Seal the lid of the robot's equipment box against rain and dust. The lid also carries the payload, so its full 500 N can press on the seal. The payload's centre lies 86 mm behind the box's centre. A stiff tower stands on the front of the lid.

From the box's centre: the lid is a 4 mm aluminium sheet of 482 x 320 mm, with its corners cut off by 17 mm at 45 degrees and rounded by 4. The box's walls turn inward under it and give a flat rim that ends 224 mm from the centre lengthwise and 143 mm across. The walls at the cut corners stay upright, and the lid covers just 0.6 mm of their edge. Eight M3 screws pass through lid and rim, 150.5 mm either side across, at 85 and 208 mm either side lengthwise.

Lid and rim should end 1 mm apart. Both are powder-coated sheet, not machined, so the seal must even out small waves. The lid comes off for service and the seal should stay on the box. 100 a year.

Coated sheet is wavy, so the seal has to be soft, and it must not soak up water: closed-cell foam, 1.5 mm thick and squeezed by a third to 1 mm. Self-adhesive sheet keeps it on the box when the lid is lifted. It is laser-cut in one piece, so there are no joints to leak and no die to pay for.

The outside follows the lid. The inside is a rectangle of 448 x 286 mm, level with the edge of the rim, which makes the band 17 mm wide. Its inner corners have a 15 mm radius. The radius keeps the band 18 mm wide at the cut corners. It seals there on barely 0.6 mm of wall edge, which a spray test must prove.

The area is about 25,300 mm², so 500 N of payload on the foam alone would press with some 20 kPa on average. At the rear edge it would be over half as much again, since the payload lies 86 mm behind the centre.

Foam alone can't hold lid and rim 1 mm apart. With foam that needs 20 kPa, a one-third squeeze takes some 56 N per screw, but a tightened M3 screw pulls with over 1000 N. So the screw holes are 8 mm, and each takes two stacked M3 washers, 7 mm across and 0.5 mm thick, as a stop. They are laid in before the lid goes on. The washers also carry the payload, so the foam is a soft grade that needs about 20 kPa for a one-third squeeze.

With eight screws, the short sides have none over 301 mm. The tower stiffens the lid at the front. At the rear the foam pushes up with 20 kPa x 17 mm = 0.34 N/mm and would bow the lid by roughly 0.3 mm, more than half of the 0.5 mm squeeze. So the seal has a ninth hole there for one more screw, in the middle of the side and 231.5 mm behind the centre, with the same washers. Half the span bows a sixteenth as much, some 0.02 mm. At that place the lid's designer is asked for a 3.4 mm hole, countersunk like the other eight, and the box's designer for an M3 clinch nut under the rim, in a 4.2 mm hole.

The model, in build123d:

```python
"""Lid gasket. Closed-cell foam, drawn free; the lid squeezes it by a third, down to two washers in each screw hole"""

from build123d import *

LID_T = 4
STOP_HOLE = 8  # round the M3 washers, 7 across, that stop the lid
BOX_L = 484
BOX_W = 322
BOX_CUT = 17
GASKET_FREE = 1.5
GASKET_W = 17
UNDER = (Align.CENTER, Align.CENTER, Align.MAX)


def grid(place, across, along):
    """The corners of a rectangle; a side of 0 leaves two."""
    return [place * Pos(x, y) for x in sorted({-across / 2, across / 2}) for y in sorted({-along / 2, along / 2})]


def within(frames, places):
    return [frame * place for frame in frames for place in places]


def lifted(places, height):
    return within(places, [Pos(0, 0, height)])


LID_SCREWS = [*grid(Pos(0, 0, LID_T), 416, BOX_W - 21), *grid(Pos(0, 0, LID_T), 170, BOX_W - 21),
              Pos((21 - BOX_L) / 2, 0, LID_T)]  # the last holds the rear side down


def pierce(places, d, depth, start=0):
    """Holes along -z of each place, from start to start + depth under it."""
    with Locations(*lifted(places, -start)):
        Cylinder(d / 2, depth, align=UNDER, mode=Mode.SUBTRACT)


def cut_corners(half_x, half_y, cut, z):
    """A rectangle with its corners cut off, anticlockwise from the front right."""
    half = [(half_x, cut - half_y), (half_x, half_y - cut), (half_x - cut, half_y), (cut - half_x, half_y)]
    return [(s * x, s * y, z) for s in (1, -1) for x, y in half]


def lid_outline():
    with BuildSketch() as outline:
        Polygon(*cut_corners(BOX_L / 2 - 1, BOX_W / 2 - 1, BOX_CUT, 0), align=None)
        fillet(outline.vertices(), 4)
    return outline.sketch


with BuildPart() as gasket:
    with BuildSketch():
        add(lid_outline())
        RectangleRounded(BOX_L - 2 - 2 * GASKET_W, BOX_W - 2 - 2 * GASKET_W, 15, mode=Mode.SUBTRACT)
    extrude(amount=GASKET_FREE)
    pierce(lifted(LID_SCREWS, GASKET_FREE - LID_T), STOP_HOLE, GASKET_FREE)

result = gasket.part
```
